This is the fixed post on which a sieve turns, under water with glycerol. Take the channel floor as zero height.

The sieve's sleeve has a 13 mm bore from 5.5 to 59.5, where a ledge of 9.5 mm bore must rest on the post. Magnets pull it down and sideways, so it needs close guidance near both ends. Spheres of 2.5 mm must pass between the sleeve's lower end, or the wings at the same height, and whatever lies below.

The floor offers a round-ended seat, 36.5 × 30.5 mm and 1.6 deep, for bonding. On top, a cap screws in by an M4 stud that reaches 9.5 mm down; a knurled brass insert, 5 × 8 mm, is available. Worst load: a 40 N knock sideways at height 67.7. Fine surface rings should show on the base. Twenty a year.

The knock governs the root. At the top of its blend the lever is 64 mm, so 40 × 64 = 2,560 N mm on a 12.3 mm section gives 14 MPa. An 11 mm root would see 20 MPa, so the lower journal keeps the full 12.3 mm up to 29.5 mm. The upper journal covers the last 6 mm. Between them the post narrows to 11 mm, where it needn't guide.

Both journals leave 0.35 mm a side in the bore. The flat top at 59.5 mm carries the ledge.

The base disc is 39 mm across with a rim 2 mm high, 3.5 mm under the wings. Its foot, 36 × 30 × 1.5 mm, centres it in the floor's seat.

It is printed in resin standing on its foot, which keeps supports off the journals and top. The insert's 5.2 mm seat is drilled afterwards, and the insert is bonded in, since cured resin doesn't melt.

The model, in build123d:

```python
"""Post."""

from build123d import *

LEAD_IN = 0.4  # chamfer of bores, sockets and spigots
BOND_GAP = 0.1  # a side, round what is bonded into a drilled or milled seat
RUNNING_GAP = 0.35
FINE_D = 2.5
WING_H = 60
LEDGE_DEPTH = 6
BORE_D = 13  # under the ledge
WING_GAP = FINE_D + 3  # over the floor: narrower than a pore, yet fine spheres pass freely, over the disc's rim too
DISC_D = 39
DISC_T = 1.7
RIM_H, RIM_W = 2, 3
DISC_RINGS, RING_PITCH, RING_H = 5, 1.4, 0.06
WAIST_D = 11
JOURNAL_D = BORE_D - 2 * RUNNING_GAP
LOWER_JOURNAL_L, UPPER_JOURNAL_L = 24, 6  # the lower one spans the highest bending moment
POST_FLARE_L, POST_ROOT_R = 4, 2
POST_H = WING_GAP + WING_H - LEDGE_DEPTH
FOOT_L, FOOT_W, FOOT_H = 36, 30, 1.5  # sunk in the floor: centres, clocks and stiffens the disc
INSERT_D, INSERT_L, INSERT_SUNK = 5, 8, 0.3  # knurled brass, M4, bonded in since cured resin doesn't melt
INSERT_SEAT_D, INSERT_SEAT_DEPTH = INSERT_D + 2 * BOND_GAP, INSERT_L + INSERT_SUNK
STUD_CLEAR_D, STUD_CLEAR_DEPTH = 4.3, 11.5  # under the insert
DOWN = (Align.CENTER, Align.CENTER, Align.MAX)


def seat(diameter, depth):
    """Sinks a flat-bottomed hole with its lead-in at each current location."""
    Cylinder(diameter / 2, depth, align=DOWN, mode=Mode.SUBTRACT)
    Cone(diameter / 2, diameter / 2 + LEAD_IN, LEAD_IN, align=DOWN, mode=Mode.SUBTRACT)


rim_r = DISC_D / 2 - RIM_W
rings_r = rim_r - DISC_RINGS * RING_PITCH
lower_end, upper_start = WING_GAP + LOWER_JOURNAL_L, POST_H - UPPER_JOURNAL_L
with BuildPart() as post:
    with BuildSketch(Plane.XZ):
        with BuildLine():
            # Disc with its rounded rim and fine rings
            Polyline((0, POST_H), (0, 0), (DISC_D / 2, 0), (DISC_D / 2, RIM_H - RIM_W / 2))
            RadiusArc((DISC_D / 2 - RIM_W / 2, RIM_H), (DISC_D / 2, RIM_H - RIM_W / 2), RIM_W / 2)
            TangentArc((DISC_D / 2 - RIM_W / 2, RIM_H), (rim_r, DISC_T), tangent=(-1, 0))
            for k in range(DISC_RINGS):
                r = rings_r + k * RING_PITCH
                SagittaArc((r, DISC_T), (r + RING_PITCH, DISC_T), RING_H)
            # Root blend, lower journal, waist, upper journal
            Line((rings_r, DISC_T), (JOURNAL_D / 2 + POST_ROOT_R, DISC_T))
            TangentArc((JOURNAL_D / 2 + POST_ROOT_R, DISC_T), (JOURNAL_D / 2, DISC_T + POST_ROOT_R), tangent=(-1, 0))
            Polyline((JOURNAL_D / 2, DISC_T + POST_ROOT_R), (JOURNAL_D / 2, lower_end),
                     (WAIST_D / 2, lower_end + POST_FLARE_L), (WAIST_D / 2, upper_start - POST_FLARE_L),
                     (JOURNAL_D / 2, upper_start), (JOURNAL_D / 2, POST_H), (0, POST_H))
        make_face()
    revolve(axis=Axis.Z)
    fillet(post.edges().group_by(Axis.Z)[-1], LEAD_IN)
    # Foot
    with BuildSketch():
        SlotOverall(FOOT_L, FOOT_W, rotation=90)
    extrude(amount=-FOOT_H)
    chamfer(post.edges().group_by(Axis.Z)[0], LEAD_IN)
    # Seat for the insert that takes the cap's stud
    with Locations((0, 0, POST_H)):
        seat(INSERT_SEAT_D, INSERT_SEAT_DEPTH)
        Cylinder(STUD_CLEAR_D / 2, STUD_CLEAR_DEPTH, align=DOWN, mode=Mode.SUBTRACT)

result = post.part
```
